We need the plate that closes the bottom of a vacuum barrel on a sheet lifter. Take the centre of its upper face as datum.

Above it is the barrel's flange, 500 mm across, open inside to 330 mm. It has sixteen M8 threads on a 424 mm circle, the first at 11.25°. A 5 mm rubber gasket, 370 to 490 mm across, lies between; spacers 21 mm across and 4 mm thick round the screws set its squeeze. The unbroken sealing band runs from 370 to 390 mm.

Below, a 400 mm disc that carries the load beam is welded on centrally; up to 7 kN hangs on it. It leaves a 24 mm hole at x -90, y 110 for an R1/4 drain plug.

The vacuum reaches 73 kPa. A piston lands on soft buffers 120 mm from the centre. Indoors, with oil and some water inside. 200 a year.

This plate has to stay flat enough to seal, hold 73 kPa, and take a weld and a pipe thread. A laser-cut disc of S235, 7.94 mm thick, does all of that without tooling.

Taken alone and supported on the screw circle, its middle sees 1.24 x 0.073 x 212²/7.94² = 65 MPa. The welded disc below lowers that, and the 7 kN hanging on it pulls against the vacuum.

At 480 mm across, it covers the sealing band and the whole of every spacer, whose outer edges reach 445 mm. The sixteen 9 mm holes are countersunk for M8 heads. Those heads begin 203 mm from the centre, so they clear the welded disc's edge at 200 mm. Those 3 mm leave no room for a fillet weld, so the disc is welded only between the screws, with each run stopped short of the heads. The countersink is about 4.5 mm deep and leaves 3.5 mm of straight hole.

The drain hole is cut through at x -90, y 110 and tapped for the plug. It lies 142 mm out, inside the barrel's opening, so liquid can reach it.

The part in build123d (millimetres):

```python
"""Base plate. Its lower face lies on z = 0, so the datum, the centre of its upper face, is at z = 7.94."""

import math
from build123d import *

G14 = 13.16
CLEAR = {3: 3.4, 4: 4.5, 5: 5.5, 6: 6.6, 8: 9, 10: 11, 12: 13, 16: 17}
SINK = {4: 8.96, 6: 13.44, 8: 17.92}  # heads of ISO 10642
T79 = 7.94
BASE_D = 480
DRAIN_AT = (-90, 110)
BASE_SCREWS = 16
BASE_SCREW_R = 212


def at(x, y, z, up=(0, 0, 1), along=None):
    """A place whose z points along up."""
    return Location(Plane((x, y, z), x_dir=along, z_dir=up))


def polar(r, angle):
    return r * math.cos(math.radians(angle)), r * math.sin(math.radians(angle))


def ring_of(r, count, start=0):
    return [polar(r, start + 360 * k / count) for k in range(count)]


BASE_HOLES = ring_of(BASE_SCREW_R, BASE_SCREWS, 180 / BASE_SCREWS)

with BuildPart() as p:
    with BuildSketch():
        Circle(BASE_D / 2)
        with Locations(DRAIN_AT):  # Rp 1/4
            Circle(G14 / 2, mode=Mode.SUBTRACT)
    extrude(amount=T79)
    with Locations(*[at(x, y, 0, (0, 0, -1)) for x, y in BASE_HOLES]):
        CounterSinkHole(CLEAR[8] / 2, SINK[8] / 2, T79, 90)

result = p.part
```
